- Turns a pair of steering fins from a servo, inside a dry tail section.
- Datum: the fin shaft's axis, with heights along it from the hull's axis.
- The pinion has 20 teeth of module 1 in stainless steel. Its axis is parallel, 40 mm away, 24° off the hull's lengthwise direction. Its teeth, thinned by 0.08 mm for backlash, stand from height 28.8 to 33.7.
- The shaft has a 5.42 mm square here, with its flats along and across the hull.
- Along the shaft there is room from 28.5 (a yoke's hub) to 33.1 (a bush's flange).
- Travel ±20°, hard stops at ±25°. Peak moment 3 N m, in both directions.
- Any looseness shows up as wandering of the fins.
- 120 a year.

A 40 mm centre distance with a 20-tooth pinion asks for a 60-tooth gear, so the reduction is 3:1. The fins turn only 25° either way, so 66° of the rim is enough: at the stop there is still 8°, more than one tooth, beyond the point of contact. The rest is cut away to a 15 mm hub.

It is 4 mm thick, of which 3.7 mm meets the pinion. At 3 N m the tooth load is 100 N, and the root sees about 100 / (3.7 × 0.42) = 64 MPa.

The square hole is 5.4 mm, 0.02 under the shaft's, and is pressed on. That leaves only the teeth's backlash, about 0.3°, between pinion and fin shaft.

Phosphor bronze runs well against a stainless pinion, where stainless on stainless could gall. The blank is cut by laser, the square broached, and the teeth hobbed for a true flank.

The part in CadQuery (millimetres):

```python
"""Sector gear. The origin is on the fin shaft's axis, at height 28.5, where the gear meets the yoke's hub; x runs aft."""

import math
import cadquery as cq

SECTOR_SQUARE = 5.4  # pressed on its shaft, so that the fins have no play but the teeth's 0.3 degrees
HUB_R = 7.5
SECTOR_T = 4
MODULE = 1
SECTOR_TEETH = 60
SECTOR_SPAN = 66
BACKLASH = 0.08
MESH_ANGLE = 24  # the servo stands beside the propeller shaft


def polar(r, angle):
    return r * math.cos(math.radians(angle)), r * math.sin(math.radians(angle))


def gear(teeth):
    """Involute teeth of 20 degrees, with one tooth on +x."""
    pitch_r = MODULE * teeth / 2
    base, root, tip = pitch_r * math.cos(math.radians(20)), pitch_r - 1.25 * MODULE, pitch_r + MODULE
    pitch_angle = 360 / teeth

    def roll(r):
        a = math.acos(min(base / r, 1))
        return math.tan(a) - a

    def half(r):
        return math.degrees((math.pi * MODULE / 2 - BACKLASH) / (2 * pitch_r) + roll(pitch_r) - roll(r))

    wire = cq.Workplane("XY").moveTo(*polar(root, -half(root)))
    for k in range(teeth):
        angle = k * pitch_angle
        wire = (
            wire.threePointArc(polar(pitch_r, angle - half(pitch_r)), polar(tip, angle - half(tip)))
            .threePointArc(polar(tip, angle), polar(tip, angle + half(tip)))
            .threePointArc(polar(pitch_r, angle + half(pitch_r)), polar(root, angle + half(root)))
            .threePointArc(polar(root, angle + pitch_angle / 2), polar(root, angle + pitch_angle - half(root)))
        )
    return wire.close().extrude(SECTOR_T)


def sector_blank():
    """The sector before its teeth are cut: a hub and a wedge that points to the pinion."""
    tip = MODULE * (SECTOR_TEETH / 2 + 1)
    middle = 180 - MESH_ANGLE
    first, last = middle - SECTOR_SPAN / 2, middle + SECTOR_SPAN / 2
    return (
        cq.Workplane("XY")
        .moveTo(*polar(HUB_R, first - 75))
        .lineTo(*polar(tip - 3, first))
        .lineTo(*polar(tip, first))
        .threePointArc(polar(tip, middle), polar(tip, last))
        .lineTo(*polar(tip - 3, last))
        .lineTo(*polar(HUB_R, last + 75))
        .threePointArc(polar(HUB_R, middle + 180), polar(HUB_R, first - 75))
        .close()
        .extrude(SECTOR_T)
    )


square = cq.Workplane("XY").box(SECTOR_SQUARE, SECTOR_SQUARE, SECTOR_T, centered=(True, True, False))

result = gear(SECTOR_TEETH).intersect(sector_blank()).cut(square)
```
